- Supports the crank-side bearing bush of a hand winch's drive shaft in a thin side wall.
- Datum: the wall's outer face. The wall is structural steel, 3.04 mm thick, with a 24.2 mm hole on the shaft's axis.
- The bush is 20 mm outside and 10 mm long, a press fit. Its inner end stands 5.5 mm inward of the datum, and its outer end must finish flush with this part.
- A plate swings on the bush directly behind the wall, so nothing may stand out of the wall's inner face.
- The crank begins 17 mm outside the datum.
- Radial load: up to 4.5 kN, with the winch holding its load.
- Salt water and rain.
- 60,000 a year.

The wall alone would grip only 3 mm of a 10 mm bush. A collar 4.5 mm high outside the wall and a spigot 2.5 mm long in its hole give a seat of 7 mm. At 4.5 kN the pressure on it is 4500 / (20 × 7) = 32 MPa.

The spigot is 24 mm across, to centre the part in the 24.2 mm hole. It is shorter than the wall is thick, so the swinging plate stays free. The collar is 28 mm across, and the 2 mm ring under it bears on the wall and takes a projection weld. A flat ring would spread the welding current over its whole contact with the wall, about 156 mm², and might not fuse. So the ring carries a raised ridge all round, 26 mm in mean diameter, 0.5 mm high and 1 mm wide at its foot, which gathers the current on its crest and melts down as the collar seats. The model shows the ridge whole, as it is before welding, but the bore at its finished 20 mm, so the blank's bore must be pierced smaller, to leave stock for the reamer.

The shape is short, round and stepped, which suits cold heading in C10C, a steel that also welds well. The bore is pierced, and reamed to 20 mm only after welding, in line with the shaft's far seat. It is plated together with the wall. The outer edge is rounded by 3 mm.

The model, in CadQuery:

```python
"""Bush housing."""

import cadquery as cq

HOUSING_D, HOUSING_H, HOUSING_ROUND = 28, 4.5, 3
SPIGOT_D = 24
SPIGOT_L = 2.5
BUSH_D = 20
RIDGE_D, RIDGE_H, RIDGE_W = 26, 0.5, 1  # weld projection: mean diameter, height, width at its foot

housing = (
    cq.Workplane("XY")
    .circle(HOUSING_D / 2)
    .extrude(HOUSING_H)
    .faces(">Z")
    .edges()
    .fillet(HOUSING_ROUND)
)

spigot = (
    cq.Workplane("XY")
    .circle(SPIGOT_D / 2)
    .extrude(-SPIGOT_L)
    .faces("<Z")
    .edges()
    .fillet(0.3)
)

# Under the collar; it melts down in the weld, as the collar seats on the wall
ridge = (
    cq.Workplane("XZ")
    .moveTo((RIDGE_D - RIDGE_W) / 2, 0)
    .lineTo(RIDGE_D / 2, -RIDGE_H)
    .lineTo((RIDGE_D + RIDGE_W) / 2, 0)
    .close()
    .revolve(360, (0, 0, 0), (0, 1, 0))
)

result = housing.union(spigot).union(ridge).faces(">Z").workplane().hole(BUSH_D)
```
